- Holds two vacuum quick couplers at a corner of a glass lifter's frame, where crews plug in the pad hoses by hand.
- Mounts on the flat outer face of a 63.5 mm square tube, on two M5 threads 23 apart across the tube.
- The couplers lie along the tube, in line with those threads, their axes 25 to 30 off its face.
- Each coupler has a G 1/8 thread, 10.2 long, behind a 17 mm hexagon. A hose elbow screws onto the thread from behind and needs 7 mm of it.
- A snagged hose may tug a coupler with 150 N along its axis.
- Outdoor use. The shop needs 1,200 a year.

One leg on the tube and one leg standing up is what a stock angle already is, so the bracket is a 50 mm length of 38.1 x 3.2 aluminium angle, sawn and drilled. It needs no bending and no tool.

The elbow clamps each coupler through the wall, and a 3.2 wall leaves exactly the 7 mm of thread it needs. The coupler holes are 10 mm, just over the thread. They stand 28 off the tube, so the hexagons clear the heads of the mounting screws below them by 11 mm. Side by side at 23, the hexagons, 19.6 over their corners, have 3 mm between them.

A 150 N tug bends the standing leg at its root: 150 N x 25 mm / 85 mm³ = 44 MPa, well within 6061-T6. The mounting screws go in first, because the couplers then lie over them.

The part in build123d (millimetres):

```python
"""Coupler bracket."""

from build123d import *

CLEAR = {2.5: 2.9, 3: 3.4, 4: 4.5, 5: 5.5, 6: 6.6, 8: 9, 12: 12.2, 16: 16.5}
green_z, red_z = 63, 86
bracket = 38.1
bracket_t = 3.2
bracket_len = 50
bracket_m = 5
bracket_screw = 17
coupler_up = 28
coupler_hole = 10
X, Y, Z = Vector(1, 0, 0), Vector(0, 1, 0), Vector(0, 0, 1)


def aim(at, way=Z, x=None):
    return Plane(Vector(at), x_dir=x, z_dir=way).location


def angle_section(leg, wall):
    with BuildSketch() as section:
        Polygon((0, 0), (leg, 0), (leg, wall), (wall, wall), (wall, leg), (0, leg), align=None)
    return section.sketch


with BuildPart() as part:
    extrude(angle_section(bracket, bracket_t), bracket_len / 2, both=True)
    for z in (green_z, red_z):
        with Locations(aim((bracket_screw, 0, z - (green_z + red_z) / 2), Y)):
            Hole(CLEAR[bracket_m] / 2, bracket_t + 1)
        with Locations(aim((0, coupler_up, z - (green_z + red_z) / 2), X)):
            Hole(coupler_hole / 2, bracket_t + 1)

result = part.part
```
